A disc brake's caliper has to find its own height, so that both pads press equally. It hangs in a fixed steel plate and slides on four guides; this part is one guide.

- The plate is 15 mm thick, with a 14 mm reamed hole for each guide.
- An M8 screw runs through each guide and clamps it end to end between the caliper, below the plate, and the brake cylinder, above it.
- The caliper must be able to rise by at least 1.5 mm.
- When the brake holds, 2,360 N acts across the four guides together.
- Movement is short and slow. Grease is applied at assembly and seldom renewed; the air is dusty.
- 600 a year.

The guide slides in steel with old grease, so I choose phosphor bronze, which won't seize on the plate if it runs nearly dry. It is a plain ring, turned and parted off from bar.

Its length sets the float. At 17 mm it is 2 mm longer than the plate is thick, so the screws can be pulled tight while the caliper still moves. An outside diameter of 13.9 mm leaves 0.1 mm of play in the hole: free to slide, but without a knock when the brake takes hold. The 8.5 mm bore passes the M8 screw.

Each guide carries 590 N over 13.9 × 15 mm, less than 3 MPa. Chamfers of 0.5 mm on the outer edges lead it into the hole.

CAD program (FreeCAD, mm):

```python
"""Caliper sleeve."""

import FreeCAD as App
import Part
from FreeCAD import Vector

FLOAT_PLATE_T = 15
FLOAT = 2
FLOAT_HOLE, FLOAT_PLAY, FLOAT_SLEEVE_BORE = 14, 0.1, 8.5  # the caliper slides on four of these sleeves, greased
FLOAT_SLEEVE_L = FLOAT_PLATE_T + FLOAT


def rims(piece, *places):
    """The round edges about z at each (diameter, z)."""
    circles = [e for e in piece.Edges if isinstance(e.Curve, Part.Circle)]
    return [e for e in circles for d, z in places if abs(e.Curve.Radius - d / 2) < 1e-3 and (e.Curve.Center - Vector(0, 0, z)).Length < 1e-3]


def lead_in(piece, size, *places):
    return piece.makeChamfer(size, rims(piece, *places))


def plain_ring(inner, outer, length):
    return Part.makeCylinder(outer / 2, length).cut(Part.makeCylinder(inner / 2, length))


def make_caliper_sleeve():
    """Clamped between the slew caliper and its cylinder, it slides in the brake plate."""
    sleeve = plain_ring(FLOAT_SLEEVE_BORE, FLOAT_HOLE - FLOAT_PLAY, FLOAT_SLEEVE_L)
    return lead_in(sleeve, 0.5, (FLOAT_HOLE - FLOAT_PLAY, 0), (FLOAT_HOLE - FLOAT_PLAY, FLOAT_SLEEVE_L))


result = make_caliper_sleeve()
Part.show(result)
```
